A radio-controlled toy needs an upright 27 MHz aerial on its receiver board. Heights are from the board's upper face, distances from the axis of the screw that holds the aerial.

- An M3 pan-head screw, with a head 5.6 mm across, clamps the aerial to the board and makes its electrical contact.
- A screwdriver needs a free radius of 7 mm above that screw.
- The upright part is at least 125 mm long, and its top stays below 160 mm.
- Hands will brush against it. It must spring back from a push of 0.1 N at the top, and the top must not prick.
- It is used indoors, and 5,000 are needed each year.

A single bent wire does the whole job: terminal, foot and mast. I take 0.8 mm stainless spring steel 301, which stays clean under the screw without plating.

The lower eye is bent to 2 mm mean radius. That leaves 3.2 mm inside for the M3 screw and 4.8 mm outside, all under the head. A foot then carries the mast sideways, so that it rises about 12 mm from the screw and leaves the screwdriver free. The bend between them has a 1.6 mm radius.

The mast is 138 mm long, and the aerial ends about 142 mm above the board. A push of 0.1 N at the top bends the mast by some 23 mm. The stress at the foot is 0.1 × 138 / 0.050 = 275 MPa, well within what spring wire recovers from. A second eye at the top turns the cut end in and makes the tip blunt.

The model, in FreeCAD:

```python
"""Receiver antenna."""

import math

import FreeCAD as App
import Part
from FreeCAD import Vector

WIRE_D = 0.8
RX_ANTENNA_L, RX_ANTENNA_FOOT, RX_EYE_R, ANTENNA_BEND_R, EYE_LEAD = 138, 10, 2, 1.6, 0.4
eye_r = RX_EYE_R
length = RX_ANTENNA_L
foot = RX_ANTENNA_FOOT

z = WIRE_D / 2
start = Vector(EYE_LEAD, eye_r, z)
eye_start = Vector(0, eye_r, z)
eye_end = Vector(eye_r, 0, z)
bend_start = Vector(eye_r, foot, z)
bend_mid = bend_start + ANTENNA_BEND_R * Vector(0, math.sin(math.pi / 4), 1 - math.cos(math.pi / 4))
bend_end = bend_start + Vector(0, ANTENNA_BEND_R, ANTENNA_BEND_R)
top = bend_end + Vector(0, 0, length)
across = Vector(0, -eye_r, 0)
tip = top + across - Vector(0, 0, eye_r)

path = Part.Wire([
    Part.LineSegment(start, eye_start).toShape(),
    Part.Arc(eye_start, Vector(0, -eye_r, z), eye_end).toShape(),
    Part.LineSegment(eye_end, bend_start).toShape(),
    Part.Arc(bend_start, bend_mid, bend_end).toShape(),
    Part.LineSegment(bend_end, top).toShape(),
    Part.Arc(top, top + across * 2, tip).toShape(),
    Part.LineSegment(tip, tip + Vector(0, EYE_LEAD, 0)).toShape(),
])
profile = Part.Wire([Part.makeCircle(WIRE_D / 2, start, Vector(-1, 0, 0))])
wire = path.makePipeShell([profile], True, False)

result = wire
Part.show(result)
```
